- Closes the gap along a warehouse robot's flank between its floor plate and the body shell above.
- Datum: underside of the floor plate, midway between two M5 threads at x = ±200 mm. Outboard is +y, up is +z.
- The shell's lower edge is at z = 28, its outer face at y = 30. The skirt should continue that face.
- The floor plate is 6 mm thick and ends at y = 12. Between x = ±100 it is cut away for a wheel.
- The wheel's outer face is at y = -19; it moves 10 mm up and down.
- Bumpers begin at x = ±230.
- Nothing may hang lower than z = -6.
- Sees scuffs, dust and hands; carries no load.
- 2,000 a year.

The skirt has to reach from the threads out to the shell's face and bridge the 200 mm wheel cut-out with no support there. A bent angle does both: the upright stiffens the long edge. I use 2 mm DC01 sheet, laser-cut with one bend, which needs no tool of its own.

The length is 456 mm, which leaves 2 mm to each bumper. The upright's outer face is at y = 30, flush with the shell, and its top at z = 27 leaves a 1 mm gap under the shell's edge. The flange lies under the floor plate, so only its 2 mm thickness and the screws' heads cost ground clearance. It ends 11 mm inboard of the screw line, 8 mm from the wheel.

Two 5.5 mm holes take M5 screws from below. Sharp outer edges can cut hands and leave the powder coat thin, so all of them have a 0.5 mm chamfer, made after laser cutting and before the part is coated.

CAD program (CadQuery, mm):

```python
"""Side skirt. The origin is the brief's datum and z is up, but here +x is outboard and the length runs along y."""

import cadquery as cq

WIDTH = 768
COVER_Z = 53
COVER_WALL = 3
SKIRT_L = 456
FLOOR_Z = 25
BLOCK_REACH = 27
FLANK_PIN_Y = WIDTH / 2 - COVER_WALL - BLOCK_REACH
SKIRT_T = 2
SKIRT_SCREW_X = 200
EDGE_BREAK = 0.5  # on the outer edges, before coating
CLEAR = {3: 3.4, 4: 4.5, 5: 5.5, 6: 6.6, 8: 9, 10: 11}

SKIRT_OUT = WIDTH / 2 - FLANK_PIN_Y - SKIRT_T / 2  # middle of the upright flange
inner_x, top_z = -11, COVER_Z - FLOOR_Z - 1

# Sheet bent with an inside radius of one and a half thicknesses
bend_x = SKIRT_OUT - 2 * SKIRT_T
bend_z = 1.5 * SKIRT_T

skirt = (
    cq.Workplane("XZ")
    .moveTo(inner_x, -SKIRT_T)
    .lineTo(bend_x, -SKIRT_T)
    .tangentArcPoint((SKIRT_OUT + SKIRT_T / 2, bend_z), relative=False)
    .lineTo(SKIRT_OUT + SKIRT_T / 2, top_z)
    .lineTo(SKIRT_OUT - SKIRT_T / 2, top_z)
    .lineTo(SKIRT_OUT - SKIRT_T / 2, bend_z)
    .tangentArcPoint((bend_x, 0), relative=False)
    .lineTo(inner_x, 0)
    .close()
    .extrude(SKIRT_L / 2, both=True)
)

# The sheet's cut edges, without the lines where the bend begins and ends
skirt = skirt.faces("<Y or >Y or <X or >Z").edges().chamfer(EDGE_BREAK)

screw_holes = (
    cq.Workplane("XY")
    .pushPoints([(0, SKIRT_SCREW_X), (0, -SKIRT_SCREW_X)])
    .circle(CLEAR[5] / 2)
    .extrude(-SKIRT_T)
)

result = skirt.cut(screw_holes)
```
